- Corner wall of an outdoor generator canopy: admits cooling air, hangs a door, props the top frame.
- Datum: outer corner; x along the side, z up. Height 1,735; door opening from x 898, z 185 to 1,550.
- M10 screws into the frame: z 35 and 150 at x 32, 142, 550; z 92.5 at x 312, 382; z 150 at x 662, 752, 845; mirrored at the top.
- Round the corner, M10 at 50 (z 35, 150, mirrored) and 90 (z 215, 1,520).
- Keep clear: 22 mm screw head at x 827, z 110.
- Hinge screws: x 874, z 305 and 1,430, each ±24. Seal face 48 deep, 24 wide.
- Air: 0.40 m² gross, behind rain blades with 16 mm feet: eight 640 long, welded on, and above them two 720 long, riveted on with a baffle. 4 mm rivets: x 187, 472, 757 at z 1,402, 1,420, 1,482.
- Breather, 30 mm: x 85, z 700. Cable entry 194 x 94: x 220, z 275, shut until needed. A collar, 200 x 100 outside, is welded on behind it and holds a foam plug.
- Loads: 1 kN down; 0.4 kN at the hinges.
- 200 yearly; no large press dies.

There is no press die for a wall of this size, so I cut it by laser and fold it on the brake, and every bend is straight. I use 2 mm DC01, which folds well, and powder coat it for the weather.

A return of 110 round the corner makes the sheet a post. At its weakest, beside the air slots and through the breather's hole, (152 + 110 - 30) x 2 = 464 mm² carry 1 kN, or 2.2 MPa. At the door the edge folds 48 inward and 24 across, which stiffens it and gives the seal its face.

Eight slots of 640 x 70 give 0.36 m², and three louvre slots higher up add 0.05. The 22 mm lands between the eight take the blades' feet.

Towards the door the lower edge rises to z 122 and passes 1 mm over the screw head. The upper edge mirrors it.

The cable entry is a knock-out. Four slits leave it hanging by corner necks 2.8 mm wide, so it breaks out on site. The slits are 3 mm wide and open, so the knock-out alone does not keep rain out: the foam plug in the collar behind it shuts the entry.

The part in FreeCAD (millimetres):

```python
"""Intake panel."""

import math

import FreeCAD as App
import Part
from FreeCAD import Vector

LENGTH, WIDTH, HEIGHT = 3000, 1500, 1735
HALF = WIDTH / 2
SKIN = 2
BEND_RADIUS = {0.8: 1, 1.5: 1.5, 2: 2, 3: 3, 4: 5, 5: 6, 6: 8, 8: 10, 10: 12}  # inside, by thickness
CLEAR = {4: 4.5, 5: 5.5, 6: 6.6, 8: 9, 10: 11, 12: 13.5, 16: 17.5}  # ISO 273, medium
CLINCH_HOLE = {5: 6.4, 6: 8.7}
RIVET_HOLE = 4.2
RAIL_H = 185
TOP_RAIL_Z = HEIGHT - RAIL_H
BOLT_ROWS = (35, 150)
CORNER_BOLTS, END_BOLT, PANEL_BOLT = (32, 142), 50, 550  # from the corner
JAMB_BOLTS = (662, 752, 845)
CROSS_X = 347
CROSS_PITCH = 70
ENTRY_SIZE = (200, 100)
ENTRY_WALL = 3
SIDE_ENTRY_AT = (220, 275)
ENTRY_SLIT = (3, 5)
OPENING = (698, 2102)
RETURN, LAP_TOP, LAP_STEP, LAP_DROP = 110, 602, 694, 122
REBATE, REBATE_LIP = 48, 24
END_BOLT_Y = 660
END_BOLT_Z = (215, 1520)
LOUVRE_X, LOUVRE_L, LOUVRE_Z = 2528, 640, 1429
LOUVRE_SLOTS = [(0, 23), (33, 41), (62, 105)]  # above the louvre's sill
BLADE_RIVET = 9
LOUVRE_RIVET_PITCH = 285
BAFFLE_DROP = 17
BAFFLE_RIVET = 10
VENT_SLOT, VENT_PITCH = 70, 92
INTAKE_Z = 380
INTAKE_ROWS = 8
GAP = 4
HINGE_Z = (305, HEIGHT - 305)
HINGE_HOLES = (26, 24)
BREATHER_OUTLET = (2915, 700)
DRAIN_STUB = (30, 28)
DRAIN_PLAY = 0.4
X, Y, Z = Vector(1, 0, 0), Vector(0, 1, 0), Vector(0, 0, 1)
SIDES = (-1, 1)


def about(size, middle=0):
    return middle - size / 2, middle + size / 2


def row(pitch, count, middle=0):
    return [middle + (k - (count - 1) / 2) * pitch for k in range(count)]


def bend_zone(t):
    return BEND_RADIUS[t] + t


def outline(points):
    """A face in XY through points (u, v) or (u, v, corner radius)."""
    corners = [Vector(p[0], p[1], 0) for p in points]
    turns = []
    for k, point in enumerate(points):
        corner = corners[k]
        if len(point) == 2:
            turns.append((corner, corner, []))
            continue
        radius = point[2]
        before = (corners[k - 1] - corner).normalize()
        after = (corners[(k + 1) % len(corners)] - corner).normalize()
        half = before.getAngle(after) / 2
        bisector = (before + after).normalize()
        start = corner + before * (radius / math.tan(half))
        end = corner + after * (radius / math.tan(half))
        arc = Part.Arc(start, corner + bisector * (radius / math.sin(half) - radius), end)
        turns.append((start, end, [arc.toShape()]))
    edges = []
    for (start, end, arcs), following in zip(turns, turns[1:] + turns[:1]):
        edges += arcs
        edges.append(Part.LineSegment(end, following[0]).toShape())
    return Part.Face(Part.Wire(edges))


def pads(size, places):
    """Rectangles through the skin, along Y."""
    width, height = size
    return [Part.makeBox(width, 3 * SKIN, height, Vector(x - width / 2, -SKIN, z - height / 2)) for x, z in places]


def holes(axis, d, places):
    """Cylinders through the skin, along X or Y."""
    across = Y if axis == X else X
    return [Part.makeCylinder(d / 2, 3 * SKIN, across * u + Z * v - axis * SKIN, axis) for u, v in places]


def fold(span, path, t):
    """Bent sheet along Z. The path follows one face; the metal lies to its left."""
    points, radius = [Vector(x, y, 0) for x, y in path], BEND_RADIUS[t]
    normals = [Z.cross(b - a).normalize() for a, b in zip(points, points[1:])]
    face, back = [], []
    for point, before, after in zip(points, [normals[0], *normals], [*normals, normals[-1]]):
        behind = point + (before + after) * (t / (1 + before.dot(after)))
        turning = before.cross(after).z
        radii = [(radius + t,), (radius,)] if abs(turning) > 1e-6 else [(), ()]
        face.append((point.x, point.y, *radii[turning < 0]))
        back.append((behind.x, behind.y, *radii[turning > 0]))
    sheet = outline(face + back[::-1]).extrude(Z * (span[1] - span[0]))
    return sheet.translated(Z * span[0])


def inset(span, by):
    return span[0] + by, span[1] - by


def panel_bolts(width):
    """A corner panel's bolts in one rail: from the corner, and from the rail's outer flange."""
    pairs = [(x, z) for x in (*CORNER_BOLTS, PANEL_BOLT) for z in BOLT_ROWS]
    return pairs + [(x, RAIL_H / 2) for x in about(CROSS_PITCH, CROSS_X)] + [(x, BOLT_ROWS[1]) for x in JAMB_BOLTS if x < width]


def both_rails(points):
    return [*points, *[(x, HEIGHT - z) for x, z in points]]


def hinge_holes(x, heights, side):
    return [(x + side * HINGE_HOLES[0], z + way * HINGE_HOLES[1]) for z in heights for way in SIDES]


def louvre_rivets(length):
    return row(LOUVRE_RIVET_PITCH, length // LOUVRE_RIVET_PITCH + 1)


END_RAIL_BOLTS = [(END_BOLT, z) for z in BOLT_ROWS]
END_PANEL_BOLTS = [(HALF - END_BOLT_Y, z) for z in END_BOLT_Z]
BLADE_SILLS = (LOUVRE_SLOTS[0][0], LOUVRE_SLOTS[2][0])
LOUVRE_RIVET_ROWS = [*[z - BLADE_RIVET for z in BLADE_SILLS], -BAFFLE_DROP - BAFFLE_RIVET]
ENTRY_BORE = tuple(size - 2 * ENTRY_WALL for size in ENTRY_SIZE)


def corner_panel(width):
    """Skin from a corner to a door: it wraps the corner, laps both rails, and folds into the door's rebate."""
    flat = width - bend_zone(SKIN)
    edge = [(RETURN, 0), (LAP_TOP, 0), (LAP_STEP, LAP_DROP), (flat, LAP_DROP)]
    points = edge + [(x, HEIGHT - z) for x, z in edge[::-1]]
    skin = Part.Face(Part.makePolygon([Vector(x, 0, z) for x, z in points + points[:1]])).extrude(Y * SKIN)
    wrap = fold((0, HEIGHT), [(0, RETURN), (0, 0), (RETURN, 0)], SKIN)
    rebate = fold(
        inset((RAIL_H, TOP_RAIL_Z), 1),
        [(width - REBATE, 0), (width, 0), (width, REBATE), (width + REBATE_LIP, REBATE)],
        SKIN,
    )
    cuts = holes(Y, CLEAR[10], both_rails(panel_bolts(width)))
    cuts += holes(Y, CLINCH_HOLE[6], hinge_holes(width + GAP / 2, HINGE_Z, -1))
    cuts += holes(X, CLEAR[10], both_rails(END_RAIL_BOLTS) + END_PANEL_BOLTS)
    return skin.multiFuse([wrap, rebate]).removeSplitter().cut(cuts)


def louvre_slots(middle, length, sill):
    cuts = []
    for low, high in LOUVRE_SLOTS:
        cuts += pads((length, high - low), [(middle, sill + (low + high) / 2)])
    return cuts + holes(Y, RIVET_HOLE, [(middle + x, sill + z) for x in louvre_rivets(length) for z in LOUVRE_RIVET_ROWS])


def vent_slots(middle, length, sill, rows):
    return pads((length, VENT_SLOT), [(middle, sill + VENT_SLOT / 2 + k * VENT_PITCH) for k in range(rows)])


middle = LENGTH - LOUVRE_X
panel = corner_panel(LENGTH - OPENING[1])
cuts = louvre_slots(middle, LOUVRE_L, LOUVRE_Z)
cuts += vent_slots(middle, LOUVRE_L, INTAKE_Z, INTAKE_ROWS)
cuts += holes(Y, DRAIN_STUB[0] + DRAIN_PLAY, [(LENGTH - BREATHER_OUTLET[0], BREATHER_OUTLET[1])])
(x, z), (width, height), (slit, corner) = SIDE_ENTRY_AT, ENTRY_BORE, ENTRY_SLIT  # the knock-out of the side entry hangs by its corners
cuts += pads((width - 2 * corner, slit), [(x, v) for v in about(height - slit, z)])
cuts += pads((slit, height - 2 * corner), [(u, z) for u in about(width - slit, x)])

result = panel.cut(cuts)
Part.show(result)
```
